Please design the last gear of a burette drive. It turns the nut of a lifting screw that moves 1 mm a turn, so its play shows in the dose.

Datum: the nut's axis and the shoulder that the gear sits on.
- The seat above the shoulder is 15.1 mm across and 5 mm long. The shoulder is 17.5 mm across.
- The driving pinion is brass: module 0.7, 18 teeth, 20 degree pressure angle, 31.5 mm from the axis. Its teeth run from 1 mm below the shoulder to 6.5 mm above.
- Another wheel turns 1 mm below the shoulder.
- Posts limit the radius to 28 mm.

The gear turns at 210 rpm and reverses at every fill. The motor's current limit gives up to 0.36 N·m here. The drive sits in a closed base on a laboratory bench and should run quietly. Quantity: 2,000 a year.

Module and centre distance settle the tooth count: 2 × 31.5 / 0.7 − 18 = 72. The tips then reach a radius of 25.9 mm, inside the 28 allowed.

At 0.36 N·m the tooth force is 0.36 / 0.0252 = 14 N. With a 5 mm face the root stress is about 14 / (5 × 0.7 × 0.43) = 9 MPa. That is low enough for acetal, which runs quietly on brass. The wheel is hobbed from a turned blank, so the teeth run true to the reamed bore.

The 5 mm width matches the seat and lies wholly within the pinion's teeth. The bore is 15.0 mm, so it presses onto the 15.1 mm seat without a key, and a 0.3 mm chamfer at its lower end starts it.

The teeth are cut 0.05 mm thin for free running, and so are the pinion's. On a pitch circle of 158 mm the 0.1 mm together is 0.0006 of a turn, or 0.6 µm at the screw.

CAD program (FreeCAD, mm):

```python
"""Nut wheel."""

import math
import FreeCAD as App
import Part
from FreeCAD import Vector

EDGE = 0.3  # broken edge of turned pieces
SLOW_MODULE = 0.7
NUT_TEETH = 72
BACKLASH = 0.05
WHEEL_T = 5


def sin(degrees):
    return math.sin(math.radians(degrees))


def cos(degrees):
    return math.cos(math.radians(degrees))


def gear_outline(module, teeth):
    """Involute teeth of 20 degrees, one of them on +x."""
    pitch, base = module * teeth / 2, module * teeth / 2 * cos(20)
    root, tip = pitch - 1.25 * module, pitch + module

    def involute(r):
        a = math.acos(min(base / r, 1))
        return math.degrees(math.tan(a) - a)

    def half(r):
        return 90 / teeth - math.degrees(BACKLASH / 2 / pitch) + involute(pitch) - involute(r)

    def at(r, angle):
        return Vector(r * cos(angle), r * sin(angle), 0)

    edges, step = [], 360 / teeth
    for k in range(teeth):
        mid = k * step
        rising = [at(r, mid - half(r)) for r in (root, pitch, tip)]
        falling = [at(r, mid + half(r)) for r in (tip, pitch, root)]
        edges += [
            Part.Arc(*rising).toShape(),
            Part.LineSegment(rising[-1], falling[0]).toShape(),
            Part.Arc(*falling).toShape(),
            Part.LineSegment(falling[-1], at(root, mid + step - half(root))).toShape(),
        ]
    return Part.Face(Part.Wire(edges))


NUT_WHEEL_SEAT_D = 15
module = SLOW_MODULE
count = NUT_TEETH
bore = NUT_WHEEL_SEAT_D

wheel = gear_outline(module, count).extrude(Vector(0, 0, WHEEL_T))
wheel = wheel.cut(Part.makeCylinder(bore / 2, WHEEL_T))
wheel = wheel.cut(Part.makeCone(bore / 2 + EDGE, bore / 2, EDGE))

result = wheel
Part.show(result)
```
